- Seats a ball bearing in a printed plastic camera body, whose own bore is too rough and uneven for a bearing fit.
- Bearing 688: 8 x 16 x 5 mm. Its outer ring sits in this part, its face flush with the body's outer side face.
- Datum: that side face, on the camera's pitch axis.
- The body has a bore 18 mm across and 5.8 mm deep from the datum, then a 14 mm bore.
- The fixed axle comes in from outside; the camera turns 120° on it.
- Load: half of a 38 g camera, about 0.2 N, plus vibration.
- Indoor-dry inside the camera, dusty outside.
- 60 a year.

The load is tiny, so the cup only has to be round and true. I turn it from 6061 bar, bored and parted off in one chucking, so that seat and outside share one axis.

- The seat is 16 N7, 5 mm deep, and the bearing is pressed in. A 0.3 mm chamfer leads it.
- Behind the seat a lip 0.8 mm thick, bored to 14 mm, stops the outer ring and stays clear of the inner one.
- The outside is 17.8 mm. That leaves 0.1 mm all round in the body's bore for adhesive, which takes up the print's unevenness.
- The wall is 0.9 mm, backed by the body once bonded.
- At 5.8 mm long, the cup fills the bore's depth, so it bottoms there and brings the bearing flush.

The cup is left unanodised, which keeps a coating out of the bearing fit.

The model, in CadQuery:

```python
"""Bearing cup."""

import cadquery as cq

BOND = 0.1
IDLER_SEAT = 5
CUP_D, CUP_L, CUP_SEAT_D, CUP_BORE = 18, 5.8, 16, 14  # holds its outer ring


def cup_profile():
    """Outside and bore, from the mouth."""
    rim, seat = CUP_D / 2 - BOND, CUP_SEAT_D / 2 - 0.006
    return [(rim - 0.2, 0), (rim, 0.2), (rim, CUP_L)], [(seat + 0.3, 0), (seat, 0.3), (seat, IDLER_SEAT), (CUP_BORE / 2, IDLER_SEAT), (CUP_BORE / 2, CUP_L)]


def make_bearing_cup():
    """Gives the 688 bearing a bored seat, 16 N7, in the sintered camera body."""
    outside, bore = cup_profile()
    return (
        cq.Workplane("XZ")
        .polyline([*outside, *reversed(bore)])
        .close()
        .revolve(360, (0, 0, 0), (0, 1, 0))
    )


result = make_bearing_cup()
```
